- Some of a robot arm's joint drives have no link bolted to their front. This piece holds the output bearing in those drives.
- Datum: the drive's output face, z = 0, with z into the drive.
- Bearing: outer ring 51 mm across, front face at z = 7. It stands 1.7 mm out of the housing.
- Housing: front face at z = 8.7, 64 mm across, six M3 threads on a 57.5 circle.
- The output flange, 46 mm across, turns in the middle from z = 0 to 4.5. The next link turns in front of z = 0 and must touch nothing.
- Load: up to 37 N m of tilt from the arm, and its weight.
- Four a year, for indoor use.

The screws' force has to end on the bearing's outer ring, so the ring must touch before the housing does. The counterbore is 51.04 wide and 1.5 deep where the bearing stands out 1.7, which leaves 0.2 mm open between retainer and housing.

It is a turned ring of 6061, 64 mm across like the housing and 4.5 thick. The 48 mm bore passes the turning 46 mm flange with 1 mm all round, and leaves a shoulder 1.5 mm wide on the bearing ring.

Its front lies at z = 4, so the 3 mm heads of the M3 screws stay 1 mm clear of the next link. The tilt loads the worst screw with 4 x 37 / (6 x 0.0575) = 430 N, which an M3 bears easily.

The model, in CadQuery:

```python
"""Arm retainer."""

import cadquery as cq

CLEARANCE = {2: 2.4, 2.5: 2.9, 3: 3.4, 4: 4.5, 5: 5.5, 6: 6.6, 8: 9}  # ISO 273
SLIP = 0.04  # play of the counterbore round the bearing's outer ring, added to the counterbore
LEAD_IN = 0.4

flange = 46
roller = (51, 40, 7, 12)
flare = (64, 8.5, 17)
mount = (57.5, 6, 3)
thickness = 4.5

d, count, size = mount

ring = (
    cq.Workplane("XY", origin=(0, 0, flare[1] - thickness))
    .circle(flare[0] / 2)
    .extrude(thickness)
    # the bearing's pilot and the way for the flange
    .faces(">Z")
    .workplane()
    .cboreHole(flange + 2, roller[0] + SLIP, flare[1] - roller[2])
    .faces(">Z")
    .edges(cq.selectors.RadiusNthSelector(0))
    .chamfer(LEAD_IN)
    # the screw holes
    .faces(">Z")
    .workplane(origin=(0, 0, flare[1]))
    .polarArray(d / 2, 90 + 180 / count, 360, count)
    .hole(CLEARANCE[size])
)

result = ring
```
